Two of these hold each of the four wheel gearmotors under the deck of a small indoor car, one on either side of the gearbox. We need 1,600 a year.

Measure from the deck's top, on the plate's upright centre line. The deck is 3 mm thick and has an opening 14.2 x 3.35 for the plate, which must hang from the deck without screws into it. On top, 20 mm are free to either side of the centre line.

The gearbox has two 3.2 mm through holes, 6.0 and 23.5 mm below the datum. The wheel's axle is 20.6 mm to one side, 14.75 mm down. It brings up to 3.5 N of weight, which pushes upward when the car stands on its wheels, and 0.08 N m of stall torque. The gearbox's top is 3.5 mm below the datum; a foam pad between it and the deck is squeezed to 0.5 mm. Nothing may hang lower than 30 mm.

The plate must drop through a slot and then hang there, which makes it a T. The head keeps the plate from dropping, as when the car is lifted. It can't keep it from rising: on the floor the wheel pushes the gearbox up, and the foam pad passes that push to the deck. It is cut by laser from 3 mm acrylic; at 1,600 a year, a flat piece with no bends or threads keeps the work small.

The head is 34 x 5 mm and rests on the deck with 10 mm to either side of the stem. The stem is 14 mm wide, 0.2 less than the slot, and 28 mm long, which leaves 2.8 mm of material under the lower hole. Both holes are 3.4 mm, so M3 screws pass through two plates and a gearbox without forcing.

If one plate takes the whole load, the stem bends under 3.5 x 20.6 + 80 = 152 N mm. On 3 x 14² / 6 = 98 mm³, hardly reduced by a hole on the centre line, that is 1.6 MPa. The stem's lower corners are rounded by 2 mm, which helps it find the slot.

The part in FreeCAD (millimetres):

```python
"""Motor plate. A T that hangs by its head; y = 0 is the deck's top."""

import FreeCAD as App
import Part
from FreeCAD import Vector

SHEET = 3                                   # extruded acrylic, bought to +-5% on its thickness
M3_FREE = 3.4
BOX_H = 22.5
BOX_HOLE_PITCH = 17.5
PAD_GAP = 0.5
HEAD_L, HEAD_H = 34, 5                      # the T-plate's head on the deck
STEM_W, STEM_L = 14, 28
TYRE_R = 33
DECK_Z = TYRE_R + BOX_H / 2 + PAD_GAP
DECK_TOP = DECK_Z + SHEET


def upright_edges(shape, y):
    """The edges through the sheet's thickness at this y."""
    return [e for e in shape.Edges
            if abs(e.CenterOfMass.y - y) < 1e-4 and abs(e.CenterOfMass.z - SHEET / 2) < 1e-4]


head = Part.makeBox(HEAD_L, HEAD_H, SHEET, Vector(-HEAD_L / 2, 0, 0))
stem = Part.makeBox(STEM_W, STEM_L, SHEET, Vector(-STEM_W / 2, -STEM_L, 0))
plate = head.fuse(stem).removeSplitter()
plate = plate.makeFillet(0.8, upright_edges(plate, HEAD_H))
plate = plate.makeFillet(2, upright_edges(plate, -STEM_L))
for side in (-1, 1):
    y = TYRE_R - DECK_TOP + side * BOX_HOLE_PITCH / 2
    plate = plate.cut(Part.makeCylinder(M3_FREE / 2, SHEET + 2, Vector(0, y, -1)))

result = plate
Part.show(result)
```
